A heavy robot's forearm housing pivots in the fork of its lower arm on two short pins, one from each side, and this is the one that the assembler tightens from outside. From the housing's middle plane, its 70 mm bore ends at a face at 113 mm; the fork starts at 116 and holds a seal for an 85 mm shaft at 118 to 126 and a 70 × 110 × 25 taper roller bearing at 130 to 155. An M16 × 80 cap screw, its head seated 50 mm from the middle, must draw this pin toward the opposite one, which starts 2 mm beyond the middle; the load is up to 55 kN radially, the pivot is greased, and 300 are made a year.

The pin has to slide into the housing by hand and still hold its bearing tightly, so the two 70 mm seats differ: the shank is 0.03 mm under size and the journal 0.03 mm over.

Between them a collar of 85 mm bears on the housing's face at 113 and on the bearing at 130, and is the seal's track. It starts as a cone 82 mm across, which opens the seal's lip as the pin goes in.

The tie screw runs through a 17.5 mm hole. Its head sits at the bottom of a 30 mm bore, reached from the bearing end.

The bearing's middle lies 29.5 mm from the housing's face: 55 × 0.0295 = 1.6 kN m, or 51 MPa on the 69.4/30 mm section that the groove beside the collar leaves. I turn it from heat-treated 42CrMo4 and grind shank and journal, and plunge-grind the collar, so that no spiral marks carry grease past the seal's lip.

Shank and journal each end at the collar in a relief groove 2 mm wide and 0.3 mm deep, with a radius of 0.6 mm. Sharp corners there are what no wheel can grind and where a crack could start. The radius still about triples the 51 MPa, to some 150, but the steel endures 300 or more in reversed bending. It rises 0.3 mm above each seat, and so clears the 1 mm chamfer of the housing's bore and the bearing's of 1.5 mm.

The model, in CadQuery:

```python
"""Near elbow pin."""

import cadquery as cq

CLEARANCE = 17.5    # of the M16 tie screw
LEAD = 1            # lead-in chamfer of seats and spigots
PRESS = 0.03        # the journal is this much over the bearing's bore, and the shank this much under the housing's
BORE, WIDTH = 70, 25    # tapered roller bearing 32014
MIDDLE, FORK_OUT, COLLAR = 113, 160, 85
CAP_SPIGOT = 4
PIVOT_SHIM = 1

# Levels are taken along z from the housing's middle plane.
shim_level = FORK_OUT - CAP_SPIGOT - PIVOT_SHIM
bearing_level = shim_level - WIDTH

PIN_END, TIE_SEAT = 2, 50   # from the housing's middle plane: the pins' inner ends, and the head of their screw
RELIEF = (2, 0.3, 0.6)   # width, depth and radius of the grooves where the grinding wheel runs out
width, depth, radius = RELIEF


def relief(r, face, side):
    """Corners of the groove in a ground seat of radius r, from the collar's face toward side, where it slopes out."""
    return [(r - depth, face), (r - depth, face + side * width / 2), (r, face + side * width)]


# Shank, collar with a cone that opens the seal's lip, and journal; the near pin is bored for the tie screw.
shank, journal, hole = (BORE - PRESS) / 2, (BORE + PRESS) / 2, CLEARANCE / 2
corners = [
    (hole, PIN_END),
    (shank - 1.5, PIN_END),
    (shank, PIN_END + 1.5),
    *relief(shank, MIDDLE, -1)[::-1],
    (COLLAR / 2 - 1.5, MIDDLE),
    (COLLAR / 2, MIDDLE + 4),
    (COLLAR / 2, bearing_level - LEAD),
    (COLLAR / 2 - LEAD, bearing_level),
    *relief(journal, bearing_level, 1),
    (journal, shim_level - 1.5),
    (journal - 1.5, shim_level),
    (15 + LEAD, shim_level),
    (15, shim_level - LEAD),
    (15, TIE_SEAT),
    (hole, TIE_SEAT),
    (hole, PIN_END),
]

# the bottom corners of both grooves are rounded
groove_corners = cq.selectors.BoxSelector(
    (shank - depth - 0.1, MIDDLE - width, -1),
    (journal - depth + 0.1, bearing_level + width, 1),
)
profile = cq.Sketch().polygon(corners).vertices(groove_corners).fillet(radius).reset()

result = cq.Workplane("XZ").placeSketch(profile).revolve(360, (0, 0, 0), (0, 1, 0))
```
